A robot wheel has a plastic hub that is moulded round an insert, and the insert takes the gearmotor's shaft. This is the insert. The datum is its end nearest the gearbox.

- The shaft is 3 mm across and 2.5 mm over its flat. It enters 7.2 mm.
- Stall torque is 0.07 N m, in both directions, with constant reversing.
- The wheel must stay on, and come off with a small hand key from the side.
- The hub's plastic begins 4 mm from the datum. There it is 13.6 mm across and ends at 9.7 mm. Keep at least 1.5 mm of plastic round the insert and 1.2 mm beyond its end.
- The plastic must not turn or slide on it.
- The mould grips and centres the insert by the part that stays bare.
- 8,000 a year.

On the shaft's flat, less the set screw's hole, 70 N mm makes about 35 MPa at the edge. Brass bears this under reversing, holds a small thread and cuts fast. The part is turned from 3/8 inch hexagon bar, so the bar itself supplies the flats that stop it turning in the plastic.

The hexagon is 3 mm long, with its corners turned to 10.5 mm to leave 1.55 mm of plastic. Its two end faces take the end loads. The neck is 8 mm across and 5.2 mm long, turned to h8 because the mould centres on it.

The D bore has 0.04 mm of play and is broached right through, with a countersunk mouth. An M2.5 set screw bears on the flat, 2.1 mm from the datum. Its hole ends 0.65 mm short of the plastic, and the neck gives it 3 mm of thread. The D carries the torque; the screw takes up the play and keeps the wheel on.

The part in build123d (millimetres):

```python
"""Hub nut. Brass insert of the hub flange. Its D bore takes the motor's torque, and its neck is the nut of the set screw."""

from build123d import *

LEAD_IN = 0.4
SHAFT_D = 3
SHAFT_FLAT = 1
HUB_AF, HUB_HEX_D, HUB_HEX_L = 9.525, 10.5, 3  # 3/8 inch hexagon bar with its corners turned off
HUB_NECK_D, HUB_NECK_L, HUB_ROOT_R = 8, 5.2, 0.2
BORE_PLAY, BORE_MOUTH_D = 0.04, 3.6  # D bore for the N20 shaft, and its countersink
SET_SCREW_D = 2.5
SET_SCREW_AT = 2.1
HUB_L = HUB_NECK_L + HUB_HEX_L
UP = (Align.CENTER, Align.CENTER, Align.MIN)


def shaft_sketch(play=0):
    """Section of the D shaft, or of a bore with that play round it. The flat looks to +y."""
    with BuildSketch() as section:
        Circle((SHAFT_D + play) / 2)
        with Locations((0, SHAFT_FLAT + play / 2)):
            Rectangle(2 * SHAFT_D, SHAFT_D, align=(Align.CENTER, Align.MIN), mode=Mode.SUBTRACT)
    return section.sketch


def hub_outside():
    """Neck and hexagon. In the moulded flange, the hexagon's flats carry the torque and its two ends the end loads."""
    neck, corner = HUB_NECK_D / 2, HUB_HEX_D / 2
    with BuildPart() as blank:
        with BuildSketch(Plane.XZ) as section:
            Polygon((0, 0), (neck - LEAD_IN, 0), (neck, LEAD_IN), (neck, HUB_NECK_L), (corner, HUB_NECK_L), (corner, HUB_L), (0, HUB_L), align=None)
            fillet(section.vertices().sort_by_distance((neck, HUB_NECK_L, 0))[0], HUB_ROOT_R)
        revolve(axis=Axis.Z)
        with BuildSketch():
            RegularPolygon(HUB_AF / 2, 6, major_radius=False)
        extrude(amount=HUB_L, mode=Mode.INTERSECT)
    return blank.part


blank, bore = hub_outside(), shaft_sketch(BORE_PLAY)
with BuildPart() as hub:
    add(blank)
    extrude(bore, amount=HUB_L, mode=Mode.SUBTRACT)
    Cone(BORE_MOUTH_D / 2, 0, BORE_MOUTH_D / 2, align=UP, mode=Mode.SUBTRACT)
    with Locations((0, 0, SET_SCREW_AT)):
        Cylinder(SET_SCREW_D / 2, HUB_NECK_D, rotation=(-90, 0, 0), align=UP, mode=Mode.SUBTRACT)

result = hub.part
```
